Two flat plates form the upper arm of a small indoor robot, with 40 mm between their inner faces. This part ties them together and anchors a pair of pulling springs that help to lift the arm. M3 screws, 8 mm long, come from outside through each 2 mm plate. The springs hook on 5.5 mm to either side of the middle; their coils, 4.2 or 5 mm across, begin right behind the hooks; the tightest of their hooks is 3.2 mm wide inside, and each spring pulls with up to about 10 N. The hooks must not wander along the part as the arm swings. Each arm has two of these, so 20 are needed a year.

A round post does both jobs. It is cut 40 mm long from 7 mm bright bar, so the outside needs no turning. Each end is faced and tapped M3, 7 mm deep, for the 6 mm of screw that passes the plate.

Two necks, 3 mm in diameter and 6 mm wide, take the hooks with 0.2 mm to spare. Each spring's end coil reaches in between the neck's shoulders, with 0.5 mm on each side of the wider coils and 0.9 mm beside the others, and so keeps its hook in place. A full-size land of 5 mm remains between them, and 4.5 mm of solid bar between each neck and the thread.

The necks are the weakest sections. With 10 N on each, 14.5 mm from the nearer plate, they see 145 N mm, or 55 MPa. A neck has only 8% of the full bar's bending strength, so 7075-T6 is chosen to leave a wide margin for knocks on the arm.

CAD program (FreeCAD, mm):

```python
"""Spring post."""

import FreeCAD as App
import Part
from FreeCAD import Vector

UPPER_HALF = 20  # between the plates
POST_D = 7
SPRING_POST_THREAD = 7
NECK_D, NECK_W, NECK_Y = 3, 6, 5.5


def arm_post(thread, *necks):
    post = Part.makeCylinder(POST_D / 2, 2 * UPPER_HALF, Vector(0, 0, -UPPER_HALF))
    post = post.makeChamfer(0.3, [e for e in post.Edges if isinstance(e.Curve, Part.Circle)])
    for z in necks:  # for the springs' hooks
        low = Vector(0, 0, z - NECK_W / 2)
        ring = Part.makeCylinder(POST_D, NECK_W, low).cut(Part.makeCylinder(NECK_D / 2, NECK_W, low))
        post = post.cut(ring)
    for end in (UPPER_HALF - thread, -UPPER_HALF):
        post = post.cut(Part.makeCylinder(3 / 2, thread, Vector(0, 0, end)))
    return post


result = arm_post(SPRING_POST_THREAD, -NECK_Y, NECK_Y)
Part.show(result)
```
